The front wheel of a small pool robot runs on a 4 mm stainless axle that can swing sideways. This part holds one end of that axle and lets it swing. Heights count from the axle's centre line.
- It turns in an upright blind bore in the robot's plastic body: 9.25 mm across at the closed top, 8.6 mm up, and widening downward by 0.6° a side to its mouth, 6.5 mm down.
- A flat plate closes the mouth.
- The axle passes straight across, slides in from the side and may also turn.
- Swing: 12°, reversing every half minute or so.
- Load: 25 N upward from the axle when the robot is set down full of water.
- Wet, chlorinated, sandy, never greased.
- 60,000 a year.

The bore and the plate already hold a round post captive, so the pivot needs no fastening of its own. I mould it in acetal, which slides on plastic and steel without grease.

The post is 9 mm across at the top and tapers at the bore's own 0.6°, which leaves 0.25 mm of play over its whole length. It is 14.8 mm long, 0.3 mm less than the bore, so the plate can't clamp it. A 4.25 mm cross hole, cored by a side pin, takes the axle.

A solid post would be thick for moulding, so both ends are hollowed to 5.4 mm, stopping 1.2 mm short of the cross hole. The ring left at the top, about 28 mm², carries the 25 N at 0.9 MPa. A 0.4 mm chamfer leads the post into its bore.

The model, in CadQuery:

```python
"""Steering pivot."""

import math
import cadquery as cq

DRAFT = 1
RIB_DRAFT = 0.6
LEAD_IN = 0.4
BELLY_Z = 15
WHEEL_D = 43
AXLE_Z = WHEEL_D / 2
AXLE_D = 4
RUN_PLAY = 0.25
PIVOT_D, PIVOT_Z = 9, (BELLY_Z + 0.2, 30)


def slope(degrees):
    return math.tan(math.radians(degrees))


def peg(x, y, root, tip, d, draft=RIB_DRAFT):
    """A boss or core pin along z, of diameter d at its tip."""
    length = abs(tip - root)
    way = cq.Vector(0, 0, math.copysign(1, tip - root))
    cone = cq.Solid.makeCone(d / 2 + length * slope(draft), d / 2, length, cq.Vector(x, y, root), way)
    return cq.Workplane(obj=cone)


foot, top = (z - AXLE_Z for z in PIVOT_Z)
post = peg(0, 0, foot, top, PIVOT_D).faces(">Z").edges().chamfer(LEAD_IN)
for end in (foot, top):
    post = post.cut(peg(0, 0, end, math.copysign(AXLE_D / 2 + 1.3, end), PIVOT_D - 3.6, DRAFT))
post = post.cut(cq.Workplane("XZ").circle((AXLE_D + RUN_PLAY) / 2).extrude(PIVOT_D, both=True))

result = post
```
